This plate closes a small joint's motor. Datum: its rear face on the axle's line; z rearward.

- Housing: aluminium, seat at z = -5, register 47.5 mm, clear bore 67.4 mm; M3 threads at radius 30, at 45, 135, 225, 315°.
- Bearing: 26 × 5 mm, front face at z = -8. It must slide as the housing warms, under a 1.5 mm high wave spring (57 N) behind it. The 17 mm axle passes through.
- Pillars screwed in from behind: M3 at radius 29.5, at 60, 180, 300°; M2.5 in pairs 19 mm apart, square to the radius, centred at radius 26, at 98 and -98°; M2.5 at x = 23.7, y = 15.
- Brake pin's guide: 7 mm bush, 8 mm long, from z = -4.5 to 3.5, radius 26, 98°. Side blows of about 0.6 kN on the pin, at z = 4 to 5.5.
- Wires pass beyond x = 26. Motor leads rise at radius 21, -18°, then turn outward.
- Motor's windings: 31 mm inside, 46.5 mm outside, reaching back to z = -7.65.

4,500 a year.

Nearly everything on this plate is round and must share one centre, so I turn it from 6061, then mill and drill the rest. It expands with the aluminium housing.

A spigot, 47.49 mm across, centres it in the register. The bearing's seat is bored to 26.01 mm so that the greased ring can slide. A 1.5 mm lip behind the seat backs the wave spring, and a short hub, 30 mm across, carries the seat forward to z = -8.

The plate is 5 mm thick. That gives the M2.5 pillars their full 4 mm of thread, and the pin's guide about 4 mm of press fit against the blows.

One side is cut off flat at x = 26 for the wires. A 7 mm slot runs from above the motor leads' root out past that flat, so the leads can go in straight and be laid outward before the plate comes on.

CAD program (FreeCAD, mm):

```python
"""Small rear plate. z = 0 is where the joint's axis crosses that of its side port; z runs rearward, and the plate's rear face lies at z = 13."""

import FreeCAD as App
import Part
from FreeCAD import Vector
from math import cos, radians, sin

BREAK = 0.3  # broken edge
TIGHT = 0.01
SNUG = 0.005  # on the radius: the fine-bored seats that together centre the gear's cam within 0.02
CLEARANCE = {2.5: 2.7, 3: 3.4, 4: 4.5}

r = 37.5  # barrel and port
out = 48.15  # to the output's face
cap_screw_r = 29.5
cap_screws = 3
wall = 2.5
gear_length = 23.5
stator_r = 25
stack = 14
end_turns = 4
lead_angle = -18  # where the motor's leads leave the end turns, along the axis
lead_r = 21
lead_slot = 7  # in the rear plate
axle_r = 8.5
bearing_r = 13
bearing_width = 5
front_plate = 2.5
plate_screw_r = 30
plate_screw_angles = (45, 135, 225, 315)
wire_way = 26  # the flat on rear plate and drive board
catch_r = 26  # the brake pin
track_r = 15.3  # the encoder's master track, with poles of 1.5

PEDESTAL = 4
SHELF_GAP = 1.5
STATOR_STEP = 1.25
PLATE = 5
PLATE_SPIGOT = 1.5
PLATE_LIP = 1.5
PRELOAD_GAP = 1.5
PILLAR_SPAN = 19
BRAKE_ANGLE, ENCODER_ANGLE, ENCODER_REACH = 98, -98, 10.7  # the encoder's pillars stand this far outside the master track
GUIDE_R = 3.5
TIE_POST = 15

# the levels along the axis
inner_r = r - wall
plate_r = inner_r - 1.6
z_face = -out
z_gear = z_face + PEDESTAL
z_hat = z_gear + gear_length
z_shelf = z_hat + front_plate
z_stack = z_shelf + SHELF_GAP + end_turns
z_stack_end = z_stack + stack
z_sleeve = z_stack_end + end_turns + 1.15 + PLATE_SPIGOT
z_plate = z_sleeve + PLATE
z_rear_bearing = z_plate - PLATE_LIP - PRELOAD_GAP - bearing_width


def polar(radius, angle):
    return Vector(radius * cos(radians(angle)), radius * sin(radians(angle)), 0)


def corners(profile):
    """The points of a closed profile; a third number chamfers that corner."""
    points = []
    for before, (x, z, *edge), after in zip([profile[-1], *profile], profile, [*profile[1:], profile[0]]):
        corner = Vector(x, 0, z)
        if not edge:
            points.append(corner)
            continue
        for other in (before, after):
            step = (Vector(other[0], 0, other[1]) - corner).normalize() * edge[0]
            points.append(corner + step)
    return points


def rear_plate_profile():
    seat = bearing_r + SNUG
    hub, spigot, under, lip = bearing_r + 2, stator_r - STATOR_STEP - SNUG, z_sleeve - PLATE_SPIGOT, z_plate - PLATE_LIP
    return [(seat, z_rear_bearing, BREAK), (hub, z_rear_bearing, BREAK), (hub, under), (spigot, under, BREAK), (spigot, z_sleeve),
            (plate_r, z_sleeve, BREAK), (plate_r, z_plate, BREAK), (axle_r + 1, z_plate, BREAK), (axle_r + 1, lip), (seat, lip)]


def lead_slot_cutter():
    """Its two centres: over the root of the motor's leads, and outside the plate's flat."""
    start, end, half = lead_r, wire_way + lead_slot, lead_slot / 2
    z = z_rear_bearing - 1
    a, b = Vector(start, half, z), Vector(start, -half, z)
    c, d = Vector(end, -half, z), Vector(end, half, z)
    wire = Part.Wire([
        Part.Arc(a, Vector(start - half, 0, z), b).toShape(),
        Part.LineSegment(b, c).toShape(),
        Part.Arc(c, Vector(end + half, 0, z), d).toShape(),
        Part.LineSegment(d, a).toShape(),
    ])
    slot = Part.Face(wire).extrude(Vector(0, 0, z_plate + 1 - z))
    return slot.rotated(Vector(0, 0, 0), Vector(0, 0, 1), lead_angle)


def pillar_pair(radius, angle):
    turn = App.Rotation(Vector(0, 0, 1), angle)
    return [turn.multVec(Vector(radius, side * PILLAR_SPAN / 2, 0)) for side in (1, -1)]


def short_pillar_places():
    return [*pillar_pair(catch_r, BRAKE_ANGLE), *pillar_pair(track_r + ENCODER_REACH, ENCODER_ANGLE),
            Vector(wire_way - 2.3, TIE_POST, 0)]


def hole(place, radius):
    return Part.makeCylinder(radius, z_plate - z_rear_bearing + 2, Vector(place.x, place.y, z_rear_bearing - 1))


points = corners(rear_plate_profile())
section = Part.Face(Part.makePolygon([*points, points[0]]))
plate = section.revolve(Vector(0, 0, 0), Vector(0, 0, 1), 360)
plate = plate.cut(Part.makeBox(r, 2 * r, 2 * r, Vector(wire_way, -r, -r)))
plate = plate.cut(lead_slot_cutter())

holes = [hole(polar(plate_screw_r, angle), CLEARANCE[3] / 2) for angle in plate_screw_angles]
holes += [hole(polar(cap_screw_r, 180 / cap_screws + k * 360 / cap_screws), 3 / 2) for k in range(cap_screws)]
holes += [hole(place, 2.5 / 2) for place in short_pillar_places()]
holes.append(hole(polar(catch_r, BRAKE_ANGLE), GUIDE_R - TIGHT))

result = plate.cut(holes).removeSplitter()
Part.show(result)
```
